- Turns a motor spindle's rotation into the pull that bends a prosthetic thumb.
- Spindle: steel, 4-40 UNC, 11 mm long beyond the drive's nose face.
- Guide: a 7 mm bore that opens to 8 mm on the drive's side; the step is 9.1 mm from the nose face.
- The nut travels 7.6 mm, from that step to the nose face, and stops hard at both ends.
- Clevis: a 2.1 mm gap, 3.1 mm deep from the pin's centre, prongs that end 2.3 mm past that centre on the nut's side, and a 1.96 mm pin, whose centre is 16.5 mm from the nose face when the nut touches that face. The clevis also keeps the nut from turning.
- Load: 300 N moving, 425 N at rest; it must not run back without current.
- MoS2 grease. 500 a year.

Bronze runs well on a steel spindle in grease, so the nut is phosphor bronze, turned, with the tongue milled and the eye drilled across.

The body is 6.95 mm, a sliding fit in the guide. A collar of 7.7 mm, 1.5 mm long, meets the step at one end of travel, and its end face meets the drive's nose at the other.

The thread follows the spindle. It rises less than 5°, so it holds without current. With the nut furthest out, 3.4 mm of spindle are still engaged, about five turns: 425 N on roughly 13 mm² of flank is 32 MPa. The tapped hole is blind, which leaves solid metal under the eye.

The tongue is 2 mm thick and 4.8 mm wide, with a 2.1 mm eye. Beside the eye 5.1 mm² remain, which see 83 MPa. Its flats lie in the clevis and stop the nut from turning.

CAD program (FreeCAD, mm):

```python
"""Thumb nut. The origin is the eye's centre, and z points away from the drive."""

import FreeCAD as App
import Part
from FreeCAD import Vector

EYE_D = 2.1
NUT_D = 6.95
TONGUE_D = 4.8
TONGUE_T = 2
TONGUE_TOP = 2.4
TONGUE_FOOT = -2.6
NUT_BLIND = 3.7
NUT_COLLAR_D = 7.7
NUT_COLLAR_L = 1.5
THUMB_NUT_L = 16.5
SPINDLE_D = 2.84
SPINDLE_LEAD = 25.4 / 40


def turned(*corners):
    """Revolves a half section (radius, z) about z."""
    points = [Vector(x, 0, z) for x, z in corners]
    half = Part.Face(Part.makePolygon(points + points[:1]))
    return half.revolve(Vector(0, 0, 0), Vector(0, 0, 1), 360)


def nut_section(length):
    r, collar = NUT_D / 2, NUT_COLLAR_D / 2
    return [(0, -length), (collar - 0.3, -length), (collar, 0.3 - length), (collar, NUT_COLLAR_L - length), (r, NUT_COLLAR_L - length), (r, TONGUE_FOOT - 0.4),
            (r - 0.4, TONGUE_FOOT), (TONGUE_D / 2, TONGUE_FOOT), (TONGUE_D / 2, TONGUE_TOP - 1.3), (TONGUE_D / 2 - 1.3, TONGUE_TOP), (0, TONGUE_TOP)]


def nut_thread(length, d, lead):
    r, core = d / 2, (d - lead) / 2
    thread = length - NUT_BLIND - 1.5 * lead
    depth = length - NUT_BLIND + 0.1
    half = [(0, -0.5), (r, -0.5), (r, thread), (core, thread), (core, depth), (0, depth + 0.6 * core)]
    return turned(*[(x, z - length) for x, z in half])


NUT_EYE = Part.makeCylinder(EYE_D / 2, TONGUE_T + 1, Vector(-TONGUE_T / 2 - 0.5, 0, 0), Vector(1, 0, 0))
length = THUMB_NUT_L
d = SPINDLE_D
lead = SPINDLE_LEAD

p = turned(*nut_section(length))
for side in (1, -1):
    p = p.cut(Part.makeBox(4, 8, 6, Vector(side * (TONGUE_T / 2 + 2) - 2, -4, TONGUE_FOOT)))
for hole in (NUT_EYE, nut_thread(length, d, lead)):
    p = p.cut(hole)

result = p.removeSplitter()
Part.show(result)
```
